- Outer wall of a crawler's track frame; carries five sprung wheel arms.
- x runs rearward from the track's middle, z up from the ground.
- Pivot pins, 20 mm: x = -435, -265, -95, 75, 245; z = 150.
- From each pivot: a 16 mm stop pin at radius 55 swings from 24 to 40 degrees above the rearward line, and the plate ends its travel. A spring seat is centred 40 behind and 132 above, with two M6 threads 20 apart, sloping 24 degrees.
- M10 ties: (-320, 278), (-150, 278), (190, 278), (-62, 218), (85, 205), (255, 205), (-266, 198), (-266, 222).
- A spanner must reach a 10 mm hexagon at x -109 to -95, z 210, 70 inboard, and swing 45 degrees. Another must reach the 24 mm lock nut on the same axis, at x -135 to -115.
- The track passes round it: inner face at z = 320 above, and at radius 110 about (±470, 210).
- Worst wheel load 1,500 N, 70 inboard.
- Wet, silty. 80 a year.

Everything here is a hole or an edge in one plane, so a flat laser-cut plate does the job, and the same plate serves left and right.

Thickness follows from the wheel load. At 70 mm inboard, 1,500 N twists the plate with 105 N m. Level with a pivot the narrowest lobe is about 81 mm wide, less the 20 mm hole. In 10 mm plate that gives about 100 MPa, against 240 for 6061-T6.

The lower edge drops in a lobe round each pivot and rises between them. The top stays at 306, below the track. Curved slots 16.6 mm wide take each stop pin with 0.3 mm a side. Their ends are the stops and their flanks stay clear, so the pin doesn't rub as the arm swings. The pivot seats are reamed and chamfered after cutting.

A 52 x 84 mm window lets both spanners in and gives them room to swing. There are also a few round holes and slanted slots.

CAD program (CadQuery, mm):

```python
"""Side plate, drawn lying flat: x runs rearward, and y is the height above the ground."""

import math
import cadquery as cq

LEFT, RIGHT = -1, 1
SIDES = (LEFT, RIGHT)
CLEARANCE_HOLE = {3: 3.4, 4: 4.5, 5: 5.5, 6: 6.6, 8: 9, 10: 11, 12: 13.5}
SEAT_CHAMFER = 0.4
WHEEL_SPAN = 940
IDLER_X = -WHEEL_SPAN / 2
AXLE_Z = 210
CARCASS = 10
TREAD = 10
DRIVE_R = 110
ROAD_R, ROAD_PITCH, ROAD_COUNT = 55, 170, 5
ROAD_Z = CARCASS + TREAD + ROAD_R
ROAD_X = [(k - (ROAD_COUNT - 1) / 2) * ROAD_PITCH for k in range(ROAD_COUNT)]
ARM_TRAIL = 95
ARM_DROP = 75
ARM_SWING = 16
PIVOT_X, PIVOT_Z = [x - ARM_TRAIL for x in ROAD_X], ROAD_Z + ARM_DROP
LEVER_ANGLE = 24
LEVER_LENGTH = 90
LEVER_DROP = 20
STOP_RADIUS = 55
STOP_D = 16
STOP_PLAY = 0.3
SPRING_FITTED = 116
SEAT_HEIGHT = 16
SEAT_SCREWS = 20
PIN_PILOT = 20
ROLLER_R = 42
ROLLER_Z = AXLE_Z + DRIVE_R - ROLLER_R
ROLLER_AT = [(PIVOT_X[k] + 115, ROLLER_Z) for k in (0, 1, 3)]
SPACER_AT = ROLLER_AT + [(-62, 218)] + [(x + 10, 205) for x in PIVOT_X[3:]]
SIDE_PLATE_T = 10
SPANNER_WINDOW_AT, SPANNER_WINDOW = (-112, 222), (52, 84, 12)  # a spanner swings 45 degrees on the tension screw's hexagon
FORK_BASE = (115, 145)
QUILL_LENGTH = 146
EXTEND = 14
SLACKEN = 44
QUILL_X = IDLER_X + FORK_BASE[1]
BLOCK_BORE = 134
BLOCK_WING = 30
BLOCK_X = QUILL_X + QUILL_LENGTH + SLACKEN - EXTEND + 2 - BLOCK_BORE
WING_SCREWS = [(BLOCK_WING / 2, 12 * s) for s in SIDES]
OUTER_TIES = SPACER_AT + [(BLOCK_X + x, AXLE_Z + z) for x, z in WING_SCREWS]


def polar(radius, angle, about=(0, 0)):
    return about[0] + radius * math.cos(math.radians(angle)), about[1] + radius * math.sin(math.radians(angle))


def lever_point(along, up, pivot=(0, 0)):
    return polar(up, LEVER_ANGLE + 90, polar(along, LEVER_ANGLE, pivot))


def seat_screws(pivot_x):
    return [lever_point(LEVER_LENGTH + s * SEAT_SCREWS / 2, SPRING_FITTED - LEVER_DROP + SEAT_HEIGHT / 2, (pivot_x, PIVOT_Z)) for s in SIDES]


lobes = [(x + dx, z) for x in PIVOT_X for dx, z in ((-48, 168), (-20, 127), (20, 127), (70, 168))]
plate = (
    cq.Workplane("XY")
    .polyline([(-468, 306), (-468, 146), *lobes[1:], (330, 188), (392, 212), (376, 306)])
    .close()
    .extrude(SIDE_PLATE_T)
    .edges("|Z")
    .fillet(12)
)

short = math.degrees((STOP_PLAY - 0.05) / STOP_RADIUS)  # the slot's ends stop the arm; its flanks stay clear of the pin
start, end = LEVER_ANGLE + short, LEVER_ANGLE + ARM_SWING - short
middle = (start + end) / 2
slot_r = STOP_D / 2 + STOP_PLAY
inner, outer = STOP_RADIUS - slot_r, STOP_RADIUS + slot_r
openings = cq.Workplane("XY")
for x in PIVOT_X:
    pivot = (x, PIVOT_Z)
    openings = (
        openings.moveTo(*polar(outer, start, pivot))
        .threePointArc(polar(outer, middle, pivot), polar(outer, end, pivot))
        .threePointArc(polar(slot_r, end + 90, polar(STOP_RADIUS, end, pivot)), polar(inner, end, pivot))
        .threePointArc(polar(inner, middle, pivot), polar(inner, start, pivot))
        .threePointArc(polar(slot_r, start - 90, polar(STOP_RADIUS, start, pivot)), polar(outer, start, pivot))
        .close()
    )
openings = (
    openings.pushPoints([(x - 8, 252) for x in PIVOT_X[:2] + PIVOT_X[3:]])
    .circle(11)
    .pushPoints([(x + 112, 228) for x in PIVOT_X[2:]])
    .slot2D(40, 18, -35)
    .extrude(SIDE_PLATE_T)
)

width, height, corner = SPANNER_WINDOW
window = cq.Workplane("XY").center(*SPANNER_WINDOW_AT).rect(width, height).extrude(SIDE_PLATE_T).edges("|Z").fillet(corner)
plate = plate.cut(openings).cut(window).faces(">Z").workplane(origin=(0, 0, 0))

for places, diameter in (([(x, PIVOT_Z) for x in PIVOT_X], PIN_PILOT), (OUTER_TIES, CLEARANCE_HOLE[10]), ([p for x in PIVOT_X for p in seat_screws(x)], CLEARANCE_HOLE[6])):
    plate = plate.pushPoints(places).hole(diameter)

result = (
    plate.edges("%CIRCLE")
    .filter(lambda edge: abs(2 * edge.radius() - PIN_PILOT) < 0.001)
    .chamfer(SEAT_CHAMFER)
)
```
